- Datum: the face against the mounting spring plate, and the shaft axis; plus is rearward, angles seen from the rear.
- Job: the body of an optical encoder. It holds the bearings, and the light sensor at a fixed gap from the code disc.
- Bearings: two, 19 mm outside and 5 mm wide, at -4 to 1 and 4 to 9, bonded in so that they keep their play.
- Spring plate: 26.2 mm bore; three M3 x 6 screws from the front at radius 20.5, from -37.5° in steps of 120°.
- Dust ring: fits over a 71 mm rim and rests at +6; three M3 screws at radius 32, from 90° in steps of 120°, reach forward to 0.1.
- Sensor board: 1.6 mm thick with a 2.5 mm high sensor; M2 screws 18.5 mm either side of centre and 24.5 mm below the axis. The disc's front face is at +12; the gap is to be 0.5 mm.
- Load: about 22 N sideways from run-out.
- 20,000 a year.

The sensor gap decides the machining. Board and sensor take 4.1 mm, so the board's two seats must lie at 7.4 mm to leave 0.5 mm under the disc. They are faced in the same set-up as the rear bearing seat, so the gap does not collect the errors of two clampings.

The rest is an A380 die casting: a 3 mm flange round a hub of 26 mm, which also pilots the spring plate. The bearing seats are bored to 19.02 mm, a glue gap rather than a press, so the rings are not squeezed. A 3 mm shoulder between them, bored to 16.6 mm, locates both outer rings and clears the inner ones.

Six bosses carry the flange forward to the datum face. They give the M3 screws 6 mm of thread where the flange alone has 3. The rim is turned to 71 mm so that the dust ring sits centrally.

The model, in build123d:

```python
"""Encoder housing."""

import functools
import math
from build123d import *

CORNER = 22.5  # angle of the first corner of the motor's octagonal frame; the spring plate's screws are placed from it
STOCK = 0.5  # on cast faces that are machined
SPRING_SCREW_R, SPRING_SCREW_ANGLE = 20.5, CORNER - 60
ENCODER_BEARING = (10, 12.9, 19, 5)  # 6800
ENCODER_BEARINGS = (-4, 4)
HOUSING_D, HOUSING_FROM, HOUSING_TO, GLUE_GAP = 71, 3, 6, 0.02
HOUSING_HUB_D, HOUSING_HUB_FROM, HOUSING_HUB_TO, HOUSING_SHOULDER_D = 26, -4.5, 9.5, 16.6
SENSOR_BOARD = 7.4
SENSOR_SCREWS = ((-18.5, -24.5), (18.5, -24.5))
RING_SCREW_R, RING_SCREW_ANGLE = 32, 90


def polar(r, angle):
    return r * math.cos(math.radians(angle)), r * math.sin(math.radians(angle))


def circle_of(r, first, count):
    return [polar(r, first + 360 * k / count) for k in range(count)]


def outline(corners, plane=Plane.XY):
    """A face through corners (u, v), or (u, v, radius) where they are rounded."""
    with BuildSketch() as face:
        Polygon(*[c[:2] for c in corners], align=None)
        for c in corners:
            if len(c) == 3:
                fillet(face.vertices().sort_by_distance((c[0], c[1], 0))[0], c[2])
    return plane * face.sketch


def section(corners):
    """Half a section for turning about z, from corners (r, z)."""
    return outline(corners, Plane.XZ)


def forward(points, z):
    return [Location((x, y, z)) for x, y in points]


LOW = (Align.CENTER, Align.CENTER, Align.MIN)
HIGH = (Align.CENTER, Align.CENTER, Align.MAX)
SPRING_SCREWS = circle_of(SPRING_SCREW_R, SPRING_SCREW_ANGLE, 3)
RING_SCREWS = circle_of(RING_SCREW_R, RING_SCREW_ANGLE, 3)


@functools.cache
def housing_casting():
    """The encoder's housing as it leaves the die."""
    rim, hub, seat, shoulder = HOUSING_D / 2, HOUSING_HUB_D / 2, ENCODER_BEARING[2] / 2, HOUSING_SHOULDER_D / 2
    front, back = ENCODER_BEARINGS[0] + ENCODER_BEARING[3] - STOCK, ENCODER_BEARINGS[1] + STOCK
    with BuildPart() as casting:
        revolve(section([(seat - 0.3, HOUSING_HUB_FROM), (hub + 0.3, HOUSING_HUB_FROM), (hub + 0.6, HOUSING_FROM, 1), (rim + STOCK, HOUSING_FROM), (rim + 0.3, HOUSING_TO), (hub + 0.2, HOUSING_TO, 1),
                         (hub - 0.1, HOUSING_HUB_TO), (seat - 0.3, HOUSING_HUB_TO), (seat - 0.7, back), (shoulder - 0.3, back), (shoulder - 0.6, front), (seat - 0.7, front)]), Axis.Z)
        with Locations(*forward(SPRING_SCREWS + RING_SCREWS, HOUSING_FROM)):
            Cone(3, 3.3, HOUSING_FROM, align=HIGH)
        with Locations(*forward(SENSOR_SCREWS, HOUSING_TO)):
            Cone(2.7, 2.5, SENSOR_BOARD + STOCK - HOUSING_TO, align=LOW)
    return casting.part


def housing_bore():
    """Corners (r, z) of the two seats that the bearings are bonded in, from front to rear."""
    seat, shoulder, front = (ENCODER_BEARING[2] + GLUE_GAP) / 2, HOUSING_SHOULDER_D / 2, ENCODER_BEARINGS[0] + ENCODER_BEARING[3]
    return [(seat + 0.4, HOUSING_HUB_FROM), (seat, HOUSING_HUB_FROM + 0.4), (seat, front), (shoulder, front), (shoulder, ENCODER_BEARINGS[1]), (seat, ENCODER_BEARINGS[1]),
            (seat, HOUSING_HUB_TO - 0.4), (seat + 0.4, HOUSING_HUB_TO)]


hub = HOUSING_HUB_D / 2
with BuildPart() as housing:
    add(housing_casting())
    Cylinder(HOUSING_D / 2, 2 * HOUSING_HUB_TO, mode=Mode.INTERSECT)  # pilot for the dust ring
    revolve(section([(0, HOUSING_HUB_FROM), *housing_bore(), (0, HOUSING_HUB_TO)]), Axis.Z, mode=Mode.SUBTRACT)
    revolve(section([(hub - 0.4, HOUSING_HUB_FROM), (hub + 2, HOUSING_HUB_FROM), (hub + 2, 0), (hub, 0), (hub, HOUSING_HUB_FROM + 0.4)]), Axis.Z, mode=Mode.SUBTRACT)  # pilot for the spring plate
    with Locations(*forward(SENSOR_SCREWS, SENSOR_BOARD)):
        Cylinder(3, 1, align=LOW, mode=Mode.SUBTRACT)  # faced with the rear seat: they set the gap of 0.5 under the disc
    with Locations(*SPRING_SCREWS, *RING_SCREWS):
        Hole(1.5)  # M3
    with Locations(*SENSOR_SCREWS):
        Hole(1)  # M2

result = housing.part
```
